Inside a robot's forearm, a motor turns a large gear through this short shaft. One per robot, 100 a year.

Measure z from the gear case's mounting face, toward the gear. A coupling with a 20 mm bore and a 6 × 6 × 14 key covers the shaft from z = −26 to −4. A ball bearing 20 × 32 × 7 sits at z = −4 to 3, and a second, 20 × 42 × 12, at 38 to 50. A lip seal runs on 20 mm between z = 30 and 37.

The driven gear has 66 teeth of module 2 and is 14 wide, at z = 68 to 82. Its axis is 86 mm away. The ratio is 3.3. The motor gives 30 N·m at peak and runs up to 5,500 rpm. The teeth run in oil. The bearings are fitted from the coupling's end.

The ratio and the 86 mm centre distance leave one answer: 20 teeth of module 2.

A separate pinion on a 20 mm shaft would keep only 4.7 mm of metal over its keyway. The teeth are therefore cut on the shaft itself. It is turned from 16MnCr5, hobbed, case-hardened and ground.

The teeth overhang the larger bearing by 31 mm. At 30 N·m the tooth force is about 1.6 kN, which bends the 20 mm journal to 63 MPa. That is low enough to do without a third bearing.

One ground diameter of 20.01 serves both bearings and the seal. A 24 mm shoulder at z = 50 stops the larger bearing and carries on to the teeth. The key seat is 3.5 deep and lies wholly under the coupling. The shaft is 108 mm long.

CAD program (CadQuery, mm):

```python
"""A4 pinion shaft."""

import math
import cadquery as cq

LEAD_IN = 0.5
SNUG = 0.01  # bearing seats
KEY = 6
KEY_LONG = 14
KEY_SEAT = 3.5


def polar(radius, angle):
    return radius * math.cos(math.radians(angle)), radius * math.sin(math.radians(angle))


def gear(module, teeth, wide, z, backlash=0.12):
    """Involute teeth at 20 degrees, one of them on +x."""
    pitch = module * teeth / 2
    base, tip, root = pitch * math.cos(math.radians(20)), pitch + module, pitch - 1.25 * module

    def half(r):
        roll = math.acos(min(base / r, 1))
        return math.degrees((math.pi * module / 2 - backlash) / (2 * pitch) + math.tan(math.radians(20)) - math.radians(20) - math.tan(roll) + roll)

    foot = max(base, root + 0.3 * module)
    mid, step = (foot + tip) / 2, 360 / teeth
    heel = min(half(foot) + math.degrees(0.12 * module / root), 0.46 * step)

    outline = cq.Workplane("XY", origin=(0, 0, z)).moveTo(*polar(root, -heel))
    for k in range(teeth):
        def at(r, side):
            return polar(r, k * step + side * half(r))

        outline = (
            outline
            .lineTo(*at(foot, -1))
            .threePointArc(at(mid, -1), at(tip, -1))
            .lineTo(*at(tip, 1))
            .threePointArc(at(mid, 1), at(foot, 1))
            .lineTo(*polar(root, k * step + heel))
        )
        if k < teeth - 1:
            outline = outline.lineTo(*polar(root, (k + 1) * step - heel))
    return outline.close().extrude(wide)


SHAFT = 20
GEAR_MODULE = 2
GEAR_WIDE = 14
WRIST_PINION = 20
DRIVE_CASE_SPIGOT = 4
DRIVE_CASE_WALL = 50
GEAR_Z = DRIVE_CASE_WALL + 17
COUPLING_LONG = 44

start, teeth, r = -DRIVE_CASE_SPIGOT - COUPLING_LONG / 2, GEAR_Z + 1, (SHAFT + SNUG) / 2

shaft = (
    cq.Workplane("XZ")
    .polyline([
        (0, start),
        (r - LEAD_IN, start),
        (r, start + LEAD_IN),
        (r, DRIVE_CASE_WALL),
        (12, DRIVE_CASE_WALL),
        (12, teeth),
        (0, teeth),
    ])
    .close()
    .revolve(360, (0, 0, 0), (0, 1, 0))
)

pinion_key = (
    cq.Workplane("YZ", origin=(SHAFT / 2 - KEY_SEAT, 0, -DRIVE_CASE_SPIGOT - 11))
    .rect(KEY, KEY_LONG + 1)
    .extrude(KEY_SEAT + 1)
    .edges("|X")
    .fillet(KEY / 2 - 0.1)
)

result = shaft.union(gear(GEAR_MODULE, WRIST_PINION, GEAR_WIDE, teeth)).cut(pinion_key)
```
